- Keeps an 06B drive chain taut inside a closed, greased case on a tracked crawler.
- Datum: the inner face of the case's lower flank, midway between two sprockets 230 mm apart.
- The chain's near edge runs 3.2 mm from that face when straight. It must be pushed in 5.7 mm to be taut when new, and up to 20 mm more as it wears.
- Case floor and lid are 18 mm apart; the chain is 12 mm wide and runs midway between them.
- A set screw comes through the flank on the datum's axis. Its plain tip is 5.5 mm in diameter and 4.3 long, and it does the pushing.
- Chain: 0.17 m/s in both directions, pull up to 628 N.
- Needed: 120 a year.

At full adjustment the chain bends by 2 x atan(25.7 / 115) = 25° over the shoe. A crown of 60 mm radius on a 40 mm length spans 39°, so the chain always leaves on the curve and never over an end. The push on the screw is then about 270 N.

Height follows from the new chain: 3.2 + 5.7 = 8.9 mm from the flank. The shoe is 8.5 high and starts 0.3 off the wall.

It is 17.6 mm wide between walls 18 apart, so floor and lid keep it from turning on its screw. A blind hole, 5.7 mm wide and 4 deep, takes the tip; 4.5 mm of material stays under the chain.

Acetal slides on greased steel and spares the chain. The profile is constant across the width, so the shoe is milled on its side from sheet.

The part in CadQuery (millimetres):

```python
"""Chain shoe. Slides between the case's floor and lid; z points from its back to the chain."""

from math import sqrt
import cadquery as cq

SHOE_SIZE = (40, 17.6, 8.5)
SHOE_CROWN = 60
SHOE_HOLE = 4

long, wide, high = SHOE_SIZE
end_high = high - SHOE_CROWN + sqrt(SHOE_CROWN**2 - (long / 2) ** 2)

shoe = (
    cq.Workplane("XZ")
    .moveTo(-long / 2, 0)
    .lineTo(long / 2, 0)
    .lineTo(long / 2, end_high)
    .threePointArc((0, high), (-long / 2, end_high))
    .close()
    .extrude(wide / 2, both=True)
    .faces("<Z")
    .workplane(origin=(0, 0, 0))
    .hole(5.7, SHOE_HOLE)
)

result = shoe
```
